Inside a 230 V mains plug, three pins are pushed into a plastic carrier from behind, and something must keep them there. Their heads are 9.5 mm across, stand 120° apart on a 17.5 mm circle and end in one plane. Call that z = 0, with the cable toward -z. On the axis a 6 mm plastic post ends in the same plane, with a 2.4 mm hole 17 mm deep. Once your part is on, a cable core is pushed into a 3.5 mm hole in the middle of each head; its ferrule's collar needs a 6.4 mm passage. The housing that goes on last is 36 mm across inside, and the cores need the space beyond z = -8. Allow for 100 N on a single pin during plugging in. It must come off with hand tools and work from -25 to +50 °C. Plan for 20,000 a year.

Three pins can be held by one disc, because their heads end in one plane. It is 29 mm across, which covers the heads to 1 mm beyond their outer edges. A single 2.9 mm tapping screw through the centre goes into the post, so a screwdriver is enough to take it off.

The disc touches live metal, hence PA6 V0. It is injection moulded, and all four holes widen toward the back, so plain core pins form them.

The pin holes are 6.4 mm at the heads, which passes the ferrules' collars and still leaves a ledge 1.55 mm wide on each head. They flare to 7.6 mm at the back and guide the ferrules in.

Thickness is 3.5 mm. If one pin takes the full 100 N, the moment at the screw is 100 x 8.75 = 875 N·mm. The section there is 25.8 x 3.5 mm, which gives about 17 MPa, moderate for this nylon.

CAD program (CadQuery, mm):

```python
"""Pin keeper."""

from math import radians, tan
import cadquery as cq

PIN_DRAFT = 0.6
RETAINER_T = 3.5
PIN_CIRCLE = 17.5
KEEPER_D = 29
KEEPER_HOLE = 6.4
KEEPER_HOLE_DRAFT = 10
CENTRE_HOLE = 3.2


def root_radius(d, draft):
    """Radius at the wide end of a drafted hole, d across at the tip."""
    return d / 2 + RETAINER_T * tan(radians(draft))


result = (
    cq.Workplane("XY", origin=(0, 0, -RETAINER_T))
    .circle(KEEPER_D / 2)
    .extrude(RETAINER_T, taper=-PIN_DRAFT)
    # line, neutral, earth
    .polarArray(PIN_CIRCLE / 2, 0, 360, 3)
    .circle(root_radius(KEEPER_HOLE, KEEPER_HOLE_DRAFT))
    .cutBlind(RETAINER_T, taper=KEEPER_HOLE_DRAFT)
    .moveTo(0, 0)
    .circle(root_radius(CENTRE_HOLE, PIN_DRAFT))
    .cutBlind(RETAINER_T, taper=PIN_DRAFT)
)
```
